A small electric motor has to be held on the deck of a model car, with its shaft across the car.

- The motor is 24 mm in diameter and 27 mm long between its end faces. A 6.2 mm boss stands out of each: 1.8 mm at the front, 1.6 mm at the rear. The rear boss has a flat 2.5 mm below the axis, and a 2 mm shaft tail stands 0.9 mm out of it.
- The motor's front end is stepped down to 20 mm in diameter over a length of 3.5 mm, and its rear rim is rounded to a radius of 1.5 mm.
- Two terminals 2.4 mm wide stand 4 mm out of the rear face, level with the axis and 8.5 mm to either side of it.
- The shaft's axis is 12.6 mm above the deck.
- The front face lies 0.5 mm inside the deck's side edge, and the output shaft must stay free. It carries a pinion 7.3 mm in diameter, which is pressed on once the motor is in its holder and pulled off before the motor comes out.
- The deck is plastic board with skins of 0.32 mm, which hold no screws. It may be slotted.
- At assembly the motor is set up to 2 mm either way, square to its shaft, and stays square to the car.
- Motor torque is up to 2.3 mN m.
- The motor goes in without tools and can come out again.
- 10,000 a year.

Screws are out, so the base is bonded and the motor snaps in. One stamping does both. Stainless spring strip 0.4 mm thick fits under the can, which is only 0.6 mm above the deck.

Two uprights close over the motor's bosses in holes of 6.3 mm. The front hole is closed and takes its boss first. The rear upright is forked: a throat of 3.2 mm lets the shaft's tail down, and two horns flared by 30 degrees lead the rim in. A flat in the rear hole stops the motor from turning. The strain during snapping is estimated at 0.63 %, near the strip's elastic 0.7 %, and must be tested. The model shows the uprights as they sit on the motor; they are bent 2 degrees further in, to press on its ends, and are to be tested so.

Two raised rails run between the uprights and stiffen the thin base. Four ears spread it to 33.8 mm. Two of their slots take jig pins, which keep the bracket square as it slides, and adhesive rises through slots and windows.

The model, in FreeCAD:

```python
"""Motor bracket. x runs along the motor, from the pinion to the terminals; the origin is on the deck, midway between the motor's end faces. The uprights spring apart and close over the motor's bosses."""

from math import cos, radians, sin, tan
import FreeCAD as App
import Part
from FreeCAD import Vector

MOTOR_L = 27
BOSS_D = 6.2
BOSS_FLAT = 2.5  # from the axis to the flat that keys the rear boss
SHEET, SHEET_R = 0.4, 1.6  # spring strip, elastic to a strain of 0.7 %; the uprights spread by 4.7 as the motor goes in, a strain of 0.63 % at most
SHAFT_HEIGHT = 12.6  # the motor lies so low that a knock along its shaft bears on an upright's root, which takes 100 N
FLOOR_HALF, RAIL_HALF, RAIL_SLOPE, FOOT_HALF = 6.1, 8.4, 60, 12.4
EAR_D, EAR_PITCH, EAR_SPAN = 5.8, 17, 28
EAR_HOLE, EAR_SLOT_L = 2.2, 2.8  # jig pins go through two of the slots into the deck, and keep the bracket square
WINDOW_L, WINDOW_W, WINDOW_PITCH = 5.5, 8, 11.5
NECK_W, SHOULDER_Z = 10, 2.8
FRONT_UPRIGHT, REAR_UPRIGHT = (5.8, 14), (5.2, 14)  # half the width at the hole, lean of the flanks
THROAT_W = 3.2  # lets the shaft's tail down into the rear hole
FLARE_FROM, FLARE_L, FLARE_ANGLE, FLARE_TIP_R = 4.6, 8, 30, 1.5  # the rear upright's two horns lead the motor's rim in
BOSS_PLAY = 0.1
CORNER_R = 0.4
BASE_L = EAR_PITCH + EAR_D
EARS = [(sx * EAR_PITCH / 2, sy * EAR_SPAN / 2) for sx in (-1, 1) for sy in (-1, 1)]
RAIL_PEAK = SHEET / 2 + (RAIL_HALF - FLOOR_HALF) * tan(radians(RAIL_SLOPE))
RAIL_LINE = [(0, SHEET / 2), (FLOOR_HALF, SHEET / 2), (RAIL_HALF, RAIL_PEAK), (2 * RAIL_HALF - FLOOR_HALF, SHEET / 2), (EAR_SPAN / 2 + EAR_D / 2, SHEET / 2)]
UPRIGHT_X = MOTOR_L / 2 + SHEET / 2
UPRIGHT_LINE = [(BASE_L / 2, SHEET / 2), (UPRIGHT_X, SHEET / 2), (UPRIGHT_X, SHAFT_HEIGHT)]
FLARE_Z = SHAFT_HEIGHT + FLARE_FROM
FLARE_LINE = [UPRIGHT_LINE[-1], (UPRIGHT_X, FLARE_Z), (UPRIGHT_X + FLARE_L * sin(radians(FLARE_ANGLE)), FLARE_Z + FLARE_L * cos(radians(FLARE_ANGLE)))]
ORIGIN, X, Y, Z = Vector(0, 0, 0), Vector(1, 0, 0), Vector(0, 1, 0), Vector(0, 0, 1)


def bent_section(line, thickness, radius, across=X):
    """The section of a strip along its middle line; radius is that of the middle line."""
    points = [across * u + Z * v for u, v in line]
    runs = [(b - a).normalize() for a, b in zip(points, points[1:])]
    normals = [across.cross(Z).cross(run) for run in runs]
    sides, starts, ends = [], [], []
    for offset in (-thickness / 2, thickness / 2):
        side = []
        start = points[0] + normals[0] * offset
        starts.append(start)
        for i, corner in enumerate(points[1:-1]):
            half_turn = runs[i].getAngle(runs[i + 1]) / 2
            setback = radius * tan(half_turn)
            inward = (runs[i + 1] - runs[i]).normalize()
            middle = corner + inward * (radius / cos(half_turn) - radius)
            a = corner - runs[i] * setback + normals[i] * offset
            m = middle + (normals[i] + normals[i + 1]).normalize() * offset
            b = corner + runs[i + 1] * setback + normals[i + 1] * offset
            side += [Part.LineSegment(start, a).toShape(), Part.Arc(a, m, b).toShape()]
            start = b
        end = points[-1] + normals[-1] * offset
        ends.append(end)
        side.append(Part.LineSegment(start, end).toShape())
        sides.append(side)
    first_end = Part.LineSegment(starts[1], starts[0]).toShape()
    last_end = Part.LineSegment(ends[0], ends[1]).toShape()
    return Part.Face(Part.Wire(sides[0] + [last_end] + sides[1][::-1] + [first_end]))


def shoulder_half(top_r, lean):
    """Half the width of an upright at its foot."""
    return top_r / cos(radians(lean)) + (SHAFT_HEIGHT - SHOULDER_Z) * tan(radians(lean))


def upright(x, top_r, lean, forked):
    """An upright above its bend. The forked one ends at the height of the shaft, where its horns begin."""
    foot, top, top_z = shoulder_half(top_r, lean), top_r * cos(radians(lean)), SHAFT_HEIGHT + top_r * sin(radians(lean))
    if forked:
        top, top_z = top_r, SHAFT_HEIGHT
    back = x - SHEET / 2
    left, right = Vector(back, -top, top_z), Vector(back, top, top_z)
    flanks = Part.makePolygon([left, Vector(back, -foot, SHOULDER_Z), Vector(back, foot, SHOULDER_Z), right])
    if forked:
        head = Part.LineSegment(right, left).toShape()
    else:
        head = Part.Arc(right, Vector(back, 0, SHAFT_HEIGHT + top_r), left).toShape()
    plate = Part.Face(Part.Wire(flanks.Edges + [head])).extrude(X * SHEET)
    corners = [e for e in plate.Edges if abs(e.CenterOfMass.z - SHOULDER_Z) < 1e-4 and e.BoundBox.XLength > SHEET / 2]
    return plate.makeFillet(CORNER_R, corners)


def slot(spacing, width, height):
    """A slot along x, centred on the origin; spacing is that of its end arcs' centres."""
    s, r = spacing / 2, width / 2
    a, b, c, d = Vector(-s, -r, 0), Vector(s, -r, 0), Vector(s, r, 0), Vector(-s, r, 0)
    outline = Part.Wire([
        Part.LineSegment(a, b).toShape(),
        Part.Arc(b, Vector(s + r, 0, 0), c).toShape(),
        Part.LineSegment(c, d).toShape(),
        Part.Arc(d, Vector(-s - r, 0, 0), a).toShape(),
    ])
    return Part.Face(outline).extrude(Z * height)


def base_outline(height):
    """The bracket's base from above: two feet, four ears, two windows."""
    outline = Part.makeBox(BASE_L, 2 * FOOT_HALF, height, Vector(-BASE_L / 2, -FOOT_HALF, 0))
    ears = slot(EAR_SPAN, EAR_D, height).rotated(ORIGIN, Z, 90)
    outline = outline.multiFuse([ears.translated(X * (sx * EAR_PITCH / 2)) for sx in (-1, 1)]).removeSplitter()
    openings = [slot(EAR_SLOT_L - EAR_HOLE, EAR_HOLE, height).translated(Vector(x, y, 0)) for x, y in EARS]
    window = Part.makeBox(WINDOW_L, WINDOW_W, height, Vector(-WINDOW_L / 2, -WINDOW_W / 2, 0))
    window = window.makeFillet(2 * CORNER_R, [e for e in window.Edges if e.BoundBox.ZLength > height / 2])
    openings += [window.translated(X * (sx * WINDOW_PITCH / 2)) for sx in (-1, 1)]
    return outline.cut(openings)


middle_r = SHEET_R + SHEET / 2

rail = bent_section(RAIL_LINE, SHEET, middle_r, Y).translated(X * -UPRIGHT_X).extrude(X * (2 * UPRIGHT_X))
base = rail.fuse(rail.mirror(ORIGIN, Y)).removeSplitter()
base = base.common(base_outline(2 * RAIL_PEAK).translated(Z * -RAIL_PEAK))

neck = bent_section(UPRIGHT_LINE, SHEET, middle_r).translated(Y * (-NECK_W / 2)).extrude(Y * NECK_W)

horn = bent_section(FLARE_LINE, SHEET, middle_r).translated(Y * (THROAT_W / 2)).extrude(Y * (REAR_UPRIGHT[0] - THROAT_W / 2))
horn = horn.makeFillet(FLARE_TIP_R, [e for e in horn.Edges if abs(e.CenterOfMass.z - FLARE_LINE[-1][1]) < 1e-4])

bracket = base.multiFuse([
    neck,
    neck.mirror(ORIGIN, X),
    upright(-UPRIGHT_X, *FRONT_UPRIGHT, forked=False),
    upright(UPRIGHT_X, *REAR_UPRIGHT, forked=True),
    horn,
    horn.mirror(ORIGIN, Y),
]).removeSplitter()

shaft = Vector(0, 0, SHAFT_HEIGHT)
front_hole = Part.makeCylinder((BOSS_D + BOSS_PLAY) / 2, MOTOR_L, shaft, Vector(-1, 0, 0))
# The rear hole's flat keeps the motor from turning
rear_hole = Part.makeCylinder((BOSS_D + BOSS_PLAY) / 2, MOTOR_L, shaft, X)
flat_z = SHAFT_HEIGHT - BOSS_FLAT - BOSS_PLAY / 2
rear_hole = rear_hole.cut(Part.makeBox(MOTOR_L, BOSS_D, BOSS_D, Vector(0, -BOSS_D / 2, flat_z - BOSS_D)))

result = bracket.cut(front_hole).cut(rear_hole).removeSplitter()
Part.show(result)
```
